- Carries three planet gears and is itself the output flange of a gearbox: 330 Nm, 600 rpm, reversing.
- Datum: output face; distances run backwards from it.
- Tool: ISO 9409-1-63 (four M6 and a 6 mm dowel on a 63 mm circle, 40 H7 recess). More M6 on that circle are allowed.
- Lip seal for an 80 mm shaft, 6 to 13 mm. Sealing cap 40 × 7 mm, behind the 10 mm recess.
- Taper bearing, 70 mm bore, 13.5 to 33.5 mm, fitted from the rear.
- Planets: 35.5 mm across, on a 28.125 mm radius, between faces at 35.5 and 61.5 mm. Their pins have 10 mm ends that go in 10.1 mm.
- A closing plate meets it at 61.5 mm, with three M8 screws at 26.5 mm radius and three 5 mm dowels at 18 mm, midway between planets.
- A 25.75 mm sun gear enters from the rear to 35 mm.
- Loads: 3.9 kN per pin, 430 Nm tilt, 4,800 N axial.
- 500 a year; wash-down at the face.

Posts, bearing seat and tool flange are one piece, so only the loads on the pins' far ends and on the rear bearing cross a joint. I turn it from 42CrMo4 bar. The seal track on the 80 mm hub is hardened, and the hub is nickel-plated.

Three 38 mm pockets clear the planets by 1.25 mm and leave three posts between them. Each post has at least 4.2 mm of steel from its M8 thread to the outside and the pockets, and 2 mm to the dowel hole. The posts measure 69.5 mm over their outsides, so the 70 mm bearing ring slides over them to its seat.

Pockets and pin holes are machined in one clamping, with the holes within 0.015 mm, so that the planets share the load. The bearing seat is then ground true to them. The pin holes are 9.98 mm, tight on the pins.

At the flange, 330 Nm makes 10.5 kN of slip on the 63 mm circle. Four M6 at about 9.5 kN each and 0.15 friction hold 5.7 kN, so I drill eleven threads, which hold 15.7 kN. A 37 mm hollow behind the cap saves mass.

CAD program (CadQuery, mm):

```python
"""Carrier. z runs along its axis towards the output face, which lies at z = 163.5: a distance in the brief is 163.5 - z. The flange's dowel is on +x."""

from math import cos, radians, sin, tan
import cadquery as cq

EDGE = 0.5  # chamfer on joint faces and seats
EDGE_BREAK = 0.3  # on edges that a hand meets
LEAD_IN = 1  # where the bearing and the sealing cap enter; also how far drills run on past a reamed depth
UNDERCUT_W = 2
UNDERCUT = 0.3
SEAT_M6 = 0.02
M6 = 6
M8 = 8
TAP_DRILL = {5: 4.2, 6: 5, 8: 6.8, 10: 9}
OUTPUT_BEARING = (70, 100, 20, 16, 12, 7, 31)  # 32914, C = 70 kN: over 20,000 h at 600 rpm under the rated tilt
END_CAP_D = 40
END_CAP_W = 7
POST_DOWEL_D = 5
MODULE = 1.25
SUN_TEETH = 18
PLANET_TEETH = 27
PLANETS = 3
ORBIT_R = MODULE * (SUN_TEETH + PLANET_TEETH) / 2
RING_W = 26
OUTPUT_JOINT = 76.5
BODY_L = 46
COLLAR_L = 14
PILOT_L = 21
RING_AT = 25.5
RING_RELIEF_L = 2
COLLAR_FACE = BODY_L + COLLAR_L
HOUSING_L = COLLAR_FACE + PILOT_L
FRONT_SHOULDER = RING_AT + RING_W + RING_RELIEF_L
HUB_D, HUB_PROUD = 80, 6  # 80 h7
OUTPUT_FACE = OUTPUT_JOINT + HOUSING_L + HUB_PROUD
FLANGE_CIRCLE, FLANGE_THREAD_L, FLANGE_DRILL_L = 63, 10, 12  # ISO 9409-1-63-4-M6
FLANGE_THREADS = sorted([*range(45, 360, 45), 67.5, 112.5, 247.5, 292.5])  # degrees from the dowel: the standard's four at 45, 135, 225 and 315, and seven more
FLANGE_DOWEL_D, FLANGE_DOWEL_L, FLANGE_RECESS_D, FLANGE_RECESS_L = 6, 9, END_CAP_D, 10  # both H7
SUN_WAY_D, HOLLOW_D, CHEEK_T = 27, 37, 3
POSTS_D, POCKET_D, POCKET_H = 69.5, 38, 26
POST_SCREW_R = 26.5
POST_THREAD_L = 18
POST_DRILL_L = 22
POST_DOWEL_R = 18
POST_DOWEL_IN = 8.5
POST_DOWEL_FIT = 0.01
PIN_D = 10
PIN_FIT = 0.02
PIN_HOLE_L = 11.5
PIN_DRILL_D = 9.5
PLANET_ANGLES = [k * 360 / PLANETS for k in range(PLANETS)]
POST_ANGLES = [a + 180 / PLANETS for a in PLANET_ANGLES]
MESH_AT = OUTPUT_JOINT + RING_AT + RING_W / 2
POST_END, POCKET_FLOOR = MESH_AT - POCKET_H / 2, MESH_AT + POCKET_H / 2
FRONT_BEARING_AT = OUTPUT_JOINT + FRONT_SHOULDER
HUB_BACK = FRONT_BEARING_AT + OUTPUT_BEARING[2]
END_CAP_AT = OUTPUT_FACE - FLANGE_RECESS_L - END_CAP_W
JOURNAL_D = OUTPUT_BEARING[0] + SEAT_M6
UNDERCUT_D = JOURNAL_D - 2 * UNDERCUT
CARRIER_OUTSIDE = [(POSTS_D, POST_END, EDGE), (POSTS_D, POCKET_FLOOR), (JOURNAL_D, POCKET_FLOOR + LEAD_IN), (JOURNAL_D, HUB_BACK - UNDERCUT_W),
                   (UNDERCUT_D, HUB_BACK - UNDERCUT_W), (UNDERCUT_D, HUB_BACK), (HUB_D, HUB_BACK, EDGE_BREAK),
                   (HUB_D, OUTPUT_FACE, EDGE)]  # the hub's chamfer, which spares the seal's lip
CARRIER_INSIDE = [(SUN_WAY_D, POST_END, EDGE_BREAK), (SUN_WAY_D, POCKET_FLOOR + CHEEK_T), (HOLLOW_D, POCKET_FLOOR + CHEEK_T), (HOLLOW_D, END_CAP_AT),
                  (FLANGE_RECESS_D, END_CAP_AT), (FLANGE_RECESS_D, OUTPUT_FACE, LEAD_IN)]


def polar(r, angle):
    return r * cos(radians(angle)), r * sin(radians(angle))


def chamfered(corners):
    """A closed outline as (radius, z) points, with its chamfers cut."""
    points, out = [cq.Vector(c[0] / 2, c[1]) for c in corners], []
    for k, (corner, point) in enumerate(zip(corners, points)):
        neighbours = points[k - 1], points[(k + 1) % len(points)]
        out += [point + (n - point).normalized() * corner[2] for n in neighbours] if len(corner) > 2 else [point]
    return [(p.x, p.y) for p in out]


def turned(corners):
    """A piece turned about z from its (diameter, z) corners."""
    return cq.Workplane("XZ").polyline(chamfered(corners)).close().revolve(360, (0, 0, 0), (0, 1, 0))


def blind_hole(d, depth, drill_d, drill_depth, lead=0):
    """A blind hole that goes down from z = 0: its lead-in, d to its depth, then the drill with its 118 degree point."""
    point = drill_depth + drill_d / 2 / tan(radians(59))
    mouth = [(d, -lead), (d + 2 * lead, 0)] if lead else [(d, 0)]
    return turned([(0, -point), (drill_d, -drill_depth), (drill_d, -depth), (d, -depth), *mouth, (0, 0)])


def tapped_hole(d, depth, drill_depth):
    return blind_hole(d, depth, TAP_DRILL[d], drill_depth)


def reamed_hole(d, depth):
    return blind_hole(d, depth, round(d - 0.2, 1), depth + LEAD_IN)


def pin_hole(d):
    return blind_hole(d, PIN_HOLE_L, PIN_DRILL_D, PIN_HOLE_L + LEAD_IN, EDGE_BREAK)


def upward(hole):
    return hole.rotate((0, 0, 0), (1, 0, 0), 180)


def placed(hole, r, angles, z):
    """Copies of a hole on a circle of radius r at height z."""
    return (
        cq.Workplane("XY", origin=(0, 0, z))
        .pushPoints([polar(r, a) for a in angles])
        .eachpoint(lambda loc: hole.val().moved(loc), True)
    )


carrier = turned(CARRIER_OUTSIDE + CARRIER_INSIDE[::-1])

# Planet pockets, pin holes, and the threads and dowel holes of the posts
pockets = (
    cq.Workplane("XY", origin=(0, 0, POST_END))
    .polarArray(ORBIT_R, 0, 360, PLANETS)
    .circle(POCKET_D / 2)
    .extrude(POCKET_H)
)
carrier = (
    carrier.cut(pockets)
    .cut(placed(upward(pin_hole(PIN_D - PIN_FIT)), ORBIT_R, PLANET_ANGLES, POCKET_FLOOR))
    .cut(placed(upward(tapped_hole(M8, POST_THREAD_L, POST_DRILL_L)), POST_SCREW_R, POST_ANGLES, POST_END))
    .cut(placed(upward(reamed_hole(POST_DOWEL_D - POST_DOWEL_FIT, POST_DOWEL_IN)), POST_DOWEL_R, POST_ANGLES, POST_END))
)

# Output flange
carrier = (
    carrier.cut(placed(tapped_hole(M6, FLANGE_THREAD_L, FLANGE_DRILL_L), FLANGE_CIRCLE / 2, FLANGE_THREADS, OUTPUT_FACE))
    .cut(placed(reamed_hole(FLANGE_DOWEL_D, FLANGE_DOWEL_L), FLANGE_CIRCLE / 2, [0], OUTPUT_FACE))
)

result = carrier
```
